- In a prosthetic knee a cord squeezes a coil spring as the knee bends, and the spring then helps the knee to straighten. This part sits under the spring and passes the cord's pull to it.
- It slides in a blind bore of 15 mm in anodised aluminium, without grease.
- Spring: 14.4 mm outside, 1.5 mm wire. With the knee straight, its lower end is 8 mm above the bore's floor, which runs on in a drill's point, 2.7 mm deep in the middle.
- Cord: 1.2 mm thick. It comes down the middle of the spring and is knotted below this part.
- Travel 66 mm at each full bend; force 42 N at the start and about 100 N at the end.
- It moves at every step and should be quiet.
- Five a year.

Sliding dry on anodised aluminium at every step asks for a plastic with low friction, and 100 N is little, so I turn it from acetal rod.

The lower part is 14.8 mm across, which leaves 0.2 mm of play in the bore, and 6 mm long, so that 2 mm remain to the bore's floor when the knee is straight. Its upper face carries the spring.

Above it a guide of 11 mm reaches 5 mm into the spring, whose inside is 14.4 − 2 x 1.5 = 11.4 mm. This keeps the spring centred. A 2 mm hole through the middle passes the 1.2 mm cord, and the knot bears on the floor of a pocket in the underside, 5 mm wide and 3 mm deep. Under a flat underside the knot would have too little room: with the drill's point there are 4 mm below the part for a knot 4 mm wide, and a figure-eight knot in this cord is about 5 mm high. It would meet the floor 1 mm early, so that the cord goes slack just before the knee is straight and the knot knocks at every step. From the pocket it stands out by only 5 − 3 = 2 mm, so 2 of the 4 mm stay free. Both outer ends have a 0.5 mm chamfer, so the part enters bore and spring easily.

CAD program (CadQuery, mm):

```python
"""Plunger."""

import cadquery as cq

LEAD = 0.5  # lead-in chamfer of seats and spigots
SPRING_BORE = 15
SPRING_D = 14.4
SPRING_WIRE = 1.5
PLUNGER_LENGTH = 6
CORD_HOLE = 2
KNOT_POCKET_D, KNOT_POCKET_DEPTH = 5, 3  # it keeps the cord's knot off the bore's floor

SPRING_GUIDE = SPRING_D / 2 - SPRING_WIRE - 0.2

plunger = (
    cq.Workplane("XY")
    .circle(SPRING_BORE / 2 - 0.1)
    .extrude(-PLUNGER_LENGTH)
    .faces("<Z").edges().chamfer(LEAD)
    .faces(">Z").workplane()
    .circle(SPRING_GUIDE)
    .extrude(5)
    .faces(">Z").edges().chamfer(LEAD)
    .faces(">Z").workplane()
    .hole(CORD_HOLE)
    .faces("<Z").workplane()
    .hole(KNOT_POCKET_D, KNOT_POCKET_DEPTH)
)

result = plunger
```
